Design the outer toothed ring of a two-piece track wheel, with its hub. It shows on the outside of a classroom robot. Places are measured from the wheel's middle plane, plus outward.

- Inner piece: flat face at 0; 14.2 bore down to -4.5; four openings 3.02 x 1.4 and 2 deep, centred on radius 9.8, 90 degrees apart, one in line with a tooth. All torque comes through these.
- A metal nose, 6.5 across, comes through the axis and ends at -2.3. A 9 mm washer and an M4 screw with a 7 mm head tighten on it from outside and must not squeeze this piece.
- Track: 8 mm pitch, 20 links to a turn; links rest at radius 23.76, pins at 25.57. Tooth windows are 3.3 long, from 11.5 to 16.3, between a crossbar with its inner edge rounded to 1.2 and a 1.1 pin.
- Guide horns within 8 of the middle plane reach in to radius 18.9.
- Up to 0.3 N m, both ways.
- 8,000 a year; no side action in the tool.

The screw must be reached from outside yet hold on metal deep inside. The hub therefore has an 11 mm well with its floor at -2.5. The washer lands on the nose at -2.3, so this piece keeps 0.2 mm of end play and no preload.

It is moulded in ABS in a two-plate tool. Below the well a 14 mm pilot centres it in the inner piece. Four tapered keys, 3 x 1.1 mm, take the torque: 0.3 N m at radius 9.85 is 7.6 N a key, or 3.5 MPa over the 2 mm that engages.

The toothed ring lies from 13 to 15.5, with 0.8 mm to the window's outer edge and 1.5 to the inner. Its teeth thin to 1 mm at the tips to lead the track in.

Ten spokes join the 21.5 mm hub to the rim. The windows between them open along the draw, so the core forms them. The hub is cored from behind to keep its walls near 1.7 mm. Draft thins the outer one to 1.27 mm at the keys, though, and its inner face is there at radius 9.26. The keys' inner faces therefore lie at 9.3: at 9.2, for keys 1.2 mm thick, each would overhang the core by 0.06 mm and catch it.

CAD program (CadQuery, mm):

```python
"""Sprocket outer half."""

import math
import cadquery as cq

PITCH = 8
KNUCKLE_R = 1.5
TEETH = 20
PITCH_R = PITCH / 2 / math.sin(math.pi / TEETH)
SEAT_R = PITCH / 2 / math.tan(math.pi / TEETH) - KNUCKLE_R  # inner face of a link that lies on a wheel
DRAFT, INSIDE_R = 1, 0.6  # of the mouldings
NOSE_D, NOSE_PLAY = 6.5, 0.2  # the nose runs through both halves to the washer, so that the screw tightens on metal
LEAD_IN = 0.4
WALL = 1.7
RING_Z = (13, 15.5)
TIP_R, TIP_W, TOOTH_W, ROOT_W, ROOT_FILLET = 26.9, 0.9, 2.3, 3.4, 1.5
TIP_T = 1  # outside the pitch circle the teeth taper to this thickness
ROOT_R = SEAT_R - 0.05
RIM_R, RIM_BACK, BAND_R, BAND_H = 17.3, 12, 22.6, 0.4
RIVET_R, RIVET_D, RIVET_H = 20.6, 1.1, 0.4
CHANNEL_W = 2.4  # the outer ring's rivet heads stand in a shallow channel
HUB_D, HUB_FACE, HUB_BORE = 21.5, 12.2, 11
HUB_FLOOR = -2.5
PILOT_D = 14
PILOT_L = 4.5
SPOKES, SPOKE_W, SPOKE_BACK, SPOKE_SAG, SPOKE_FILLET = 10, 1.8, 6.5, 0.6, 1
KEYS, KEY_W, KEY_L, KEY_R = 4, 3, 4.5, (9.3, 10.4)  # inside 9.26 the keys would catch the hub's core
SLOPE = math.tan(math.radians(DRAFT))


def turned(*points):
    """The body that a section of (radius, z) points sweeps about z."""
    return cq.Workplane("XZ").polyline(points).close().revolve(360, (0, 0, 0), (0, 1, 0))


def toothed_ring():
    """A sprocket ring, with a tooth on +x."""
    flank = ((math.sqrt(ROOT_R ** 2 - ROOT_W ** 2 / 4), ROOT_W / 2), (SEAT_R + KNUCKLE_R, TOOTH_W / 2), (TIP_R, TIP_W / 2))
    root, middle, tip = flank
    half_pitch = math.pi / TEETH

    def at(tooth, x, y):
        """The point (x, y) of the first tooth, on another tooth."""
        angle = 2 * half_pitch * tooth
        return x * math.cos(angle) - y * math.sin(angle), x * math.sin(angle) + y * math.cos(angle)

    ring = cq.Workplane("XY", origin=(0, 0, RING_Z[0])).moveTo(root[0], -root[1])
    for i in range(TEETH):
        ring = (
            ring.threePointArc(at(i, middle[0], -middle[1]), at(i, tip[0], -tip[1]))
            .lineTo(*at(i, *tip))
            .threePointArc(at(i, *middle), at(i, *root))
            .threePointArc(at(i + 0.5, ROOT_R, 0), at(i + 1, root[0], -root[1]))
        )
    return (
        ring.close()
        .circle(RIM_R + 1)
        .extrude(RING_Z[1] - RING_Z[0])
        .edges("|Z")
        .filter(lambda e: abs(math.hypot(e.Center().x, e.Center().y) - ROOT_R) < 0.01)
        .fillet(ROOT_FILLET)
    )


def tooth_tapers():
    """What is taken off both sides of the ring, so that the teeth thin toward their tips."""
    rise = RING_Z[1] - RING_Z[0] - TIP_T
    beyond = 2 * TIP_R - PITCH_R
    return [turned((PITCH_R, z), (beyond, z), (beyond, z + way * rise)) for z, way in zip(RING_Z, (1, -1))]


def spoke_face():
    """Three points of the dished face of the spokes, as (radius, z)."""
    hub, rim = (HUB_D / 2, HUB_FACE), (RIM_R, RING_Z[1] + BAND_H)
    return hub, ((hub[0] + rim[0]) / 2, (hub[1] + rim[1]) / 2 - SPOKE_SAG), rim


hub_r, bore_r, pilot_r, front = HUB_D / 2, HUB_BORE / 2, PILOT_D / 2, RING_Z[1] + BAND_H
lean, core_top, nose_r = SLOPE * HUB_FACE, HUB_FACE - WALL, (NOSE_D + NOSE_PLAY) / 2
windows = (
    cq.Sketch()
    .circle(RIM_R + 0.1)
    .circle(hub_r - 0.1, mode="s")
    .parray(hub_r, 0, 360, SPOKES)
    .rect(2 * hub_r - WALL, SPOKE_W, mode="s")
    .reset()
    .vertices()
    .fillet(SPOKE_FILLET)
    .reset()
)
face_start, face_middle, face_end = spoke_face()
spokes = (
    cq.Workplane("XZ")
    .moveTo(*face_start)
    .threePointArc(face_middle, face_end)
    .lineTo(RIM_R + 1, front)
    .lineTo(RIM_R + 1, RIM_BACK)
    .lineTo(RIM_R, RIM_BACK)
    .lineTo(hub_r - 1, SPOKE_BACK)
    .lineTo(hub_r - 1, HUB_FACE)
    .close()
    .revolve(360, (0, 0, 0), (0, 1, 0))
    .cut(cq.Workplane("XY", origin=(0, 0, front)).placeSketch(windows).extrude(SPOKE_BACK - front, taper=-DRAFT))
)

# toothed ring and its rim
half = toothed_ring()
for taper in tooth_tapers():
    half = half.cut(taper)
half = half.union(
    turned((RIM_R, front), (BAND_R, front), (BAND_R, RING_Z[0]), (RIM_R + WALL + 1, RING_Z[0]), (RIM_R + WALL, RIM_BACK), (RIM_R + SLOPE * (front - RIM_BACK), RIM_BACK))
)
channel = (
    cq.Workplane("XY", origin=(0, 0, front))
    .circle(RIVET_R + CHANNEL_W / 2)
    .circle(RIVET_R - CHANNEL_W / 2)
    .polarArray(RIVET_R, 0, 360, TEETH)
    .circle(RIVET_D / 2)
    .extrude(-RIVET_H)
)
half = half.cut(channel)

# hub with the screw's well, cored from behind; the well's end is the pilot
core_end, well_corner = ((pilot_r + lean, core_top), (hub_r - WALL, core_top)), (bore_r - lean, HUB_FLOOR)
hub = (
    turned(
        (nose_r, LEAD_IN - PILOT_L), (nose_r + LEAD_IN, -PILOT_L), (pilot_r - LEAD_IN - lean / 2, -PILOT_L), (pilot_r - lean / 2, LEAD_IN - PILOT_L), (pilot_r, 0), *core_end,
        (hub_r - WALL + lean, 0), (hub_r - lean, 0), (hub_r, HUB_FACE), (bore_r, HUB_FACE), well_corner, (nose_r, HUB_FLOOR),
    )
    .edges("%CIRCLE")
    .filter(lambda e: any(math.dist((e.radius(), e.Center().z), corner) < 0.01 for corner in (*core_end, well_corner)))
    .fillet(INSIDE_R)
)
half = half.union(spokes).union(hub)

# keys that pass through the inner half
keys = (
    cq.Workplane("XY")
    .polarArray(sum(KEY_R) / 2, 0, 360, KEYS)
    .rect(KEY_R[1] - KEY_R[0], KEY_W)
    .extrude(-KEY_L, taper=DRAFT)
)

result = half.union(keys)
```
